Function: hold one folding rotor blade on a motor bell and act as its hinge pin. The blade must swing freely with the screw fully tight.

Heights from the bell's top face:
1. Blade root: bore 2.8 mm, seat for the head at 3.5 mm, recess above it 4.4 mm across, top of the root at 5.0 mm. Nothing may stand out above that.
2. Bell: aluminium, tapped M2. The first 0.5 mm is relieved to 2.1 mm, and the tapped boss ends 2.8 mm down. Motor windings lie just below it.
3. Load: 18 N sideways from the spinning blade, about 3 mm up, at 8,600 rpm.
4. Users change blades at home with a small key, several times in the product's life.

Eight go into each aircraft, so 800,000 are needed a year.

Tight screw, loose blade: that calls for a shoulder. It is 2.6 mm across and 3.65 mm long, and bottoms on the bell, so the head stays 0.15 mm above the blade's seat however hard the screw is turned.

The head is 4.2 mm across and 1.3 mm high. It ends at 4.95 mm, just inside the recess. A hexagon socket, 1.5 mm across flats and 1 mm deep, suits a small key and needs no room beside the head.

The M2 thread is 2.7 mm long. It uses nearly all of the boss and stays clear of the windings. Nothing in the screw's shape locks it, and if it shook loose at 8,600 rpm it would throw the blade. So it goes in with low-strength thread locker, which a small key can still break. A small drop on the lower threads is enough, and the shoulder stays dry, or the locker could glue the blade. It cures for a day before flight. Each blade change needs a fresh drop, so every set of spare blades comes with a small tube of locker and these instructions. A user who leaves it out still risks a thrown blade.

If the thread's 1.5 mm core took the whole side load, it would see 18 N × 3.5 mm = 63 N mm where the tapping starts, 0.5 mm down, or 190 MPa. Cold-worked C10C steel bears that, and the seated shoulder relieves it. At 800,000 a year the screw is cold headed from wire and its thread rolled, with no turning waste. A black finish matches the blade.

The model, in CadQuery:

```python
"""Blade screw. M2 shoulder screw: the shoulder bottoms on the bell and leaves the blade free."""

import math
import cadquery as cq

ROOT_H = 5
ROOT_SINK = 1.5
SHOULDER_D, BLADE_HEAD_D, BLADE_HEAD_H, BLADE_THREAD, BLADE_THREAD_L, BLADE_KEY = 2.6, 4.2, 1.3, 2, 2.7, 1.5

SHOULDER_L = ROOT_H - ROOT_SINK + 0.15

key_r = BLADE_KEY / 2 / math.cos(math.radians(30))
key_corners = [
    (key_r * math.cos(math.radians(a)), key_r * math.sin(math.radians(a)))
    for a in range(30, 390, 60)
]
key = (
    cq.Workplane("XY", origin=(0, 0, SHOULDER_L + BLADE_HEAD_H))
    .polyline(key_corners)
    .close()
    .extrude(-1)
)

result = (
    cq.Workplane("XY")
    .circle(BLADE_THREAD / 2)
    .extrude(-BLADE_THREAD_L)  # goes in with low-strength thread locker, fresh at each blade change
    .faces(">Z")
    .workplane()
    .circle(SHOULDER_D / 2)
    .extrude(SHOULDER_L)
    .faces(">Z")
    .workplane()
    .circle(BLADE_HEAD_D / 2)
    .extrude(BLADE_HEAD_H)
    .faces(">Z")
    .edges()
    .chamfer(0.2)
    .cut(key)
)
```
